When a clean-room cabinet's main filter is changed, it is lifted blind, from below, onto a sealing blade. A guide on the front wall and one on the rear wall of the filter's housing must centre it.

- The filter is 410 mm square, 93 high and weighs about 2.8 kg.
- Datum: the wall's inner face, and the height of the filter's underside when it is home. The filter's side then lies 21.8 mm from the wall.
- It enters through an opening that leaves it 3 mm of play a side, about 11 mm below the datum height.
- Posts of 12 mm diameter stand 260 mm apart on either side of the guide's middle.
- The guide is on the clean side of the filter, so it must not shed particles or rust. The wall is 1.2 mm 304.

Demand is 1,200 a year.

The guide has to bridge a gap of 21.8 mm and end in a smooth face beside the filter. A Z folded from 1.2 mm 304 does this in one piece: a 20 mm foot for welding to the wall, a step across, and a face that hangs down along the filter. That face stands 21.3 mm off the wall, which leaves the filter 0.5 mm of play.

The lowest 20 mm flare back toward the wall by 5 mm, so the mouth has 5.5 mm of play. The opening below allows only 3, so a filter lifted level meets the slope, not an edge.

It is 120 long, which keeps the filter from twisting and fits between the posts with more than 60 mm at each end. The whole guide is 60 high. The filter's 28 N weight is all that a careless lift is likely to lean on it. Bare passivated steel sheds nothing.

The model, in CadQuery:

```python
"""Filter end guide. Stands off the plenum's front or rear, and centres the filter between the posts; its back lies on y = 0."""

import cadquery as cq

T = 1.2  # cabinet sheet, bent at an inside radius of one thickness
PLENUM_D = 456
HEPA = 410
FILTER_PLAY, FILTER_GUIDE, GUIDE_FLARE = 0.5, (120, 60), 5
Z = cq.Vector(0, 0, 1)


def folded(points, width, t=T, r=None):
    """Bent sheet, its section in YZ and centred on x = 0: one face runs through the points, the metal lies to its left, r is the inside radius."""
    r = r or t
    face = [cq.Vector(*p) for p in points]
    normals = [Z.cross(b - a).normalized() for a, b in zip(face, face[1:])]
    mitres = [normals[0], *((m + n) * (1 / (1 + m.dot(n))) for m, n in zip(normals, normals[1:])), normals[-1]]
    back = [p + m * t for p, m in zip(face, mitres)]
    outline = [(p.x, p.y) for p in face + back[::-1]]
    sheet = cq.Workplane("YZ", origin=(-width / 2, 0, 0)).polyline(outline).close().extrude(width)
    for k in range(1, len(face) - 1):
        outside, inside = (face[k], back[k]) if normals[k - 1].cross(normals[k]).z > 0 else (back[k], face[k])
        for corner, radius in ((inside, r), (outside, r + t)):
            sheet = sheet.edges(cq.selectors.NearestToPointSelector((0, corner.x, corner.y))).fillet(radius)
    return sheet


long, high = FILTER_GUIDE
reach = (PLENUM_D - HEPA) / 2 - 2 * T - FILTER_PLAY
section = [(0, high), (0, 2 * high / 3), (reach, 2 * high / 3), (reach, high / 3), (reach - GUIDE_FLARE, 0)]

result = folded(section, long)
```
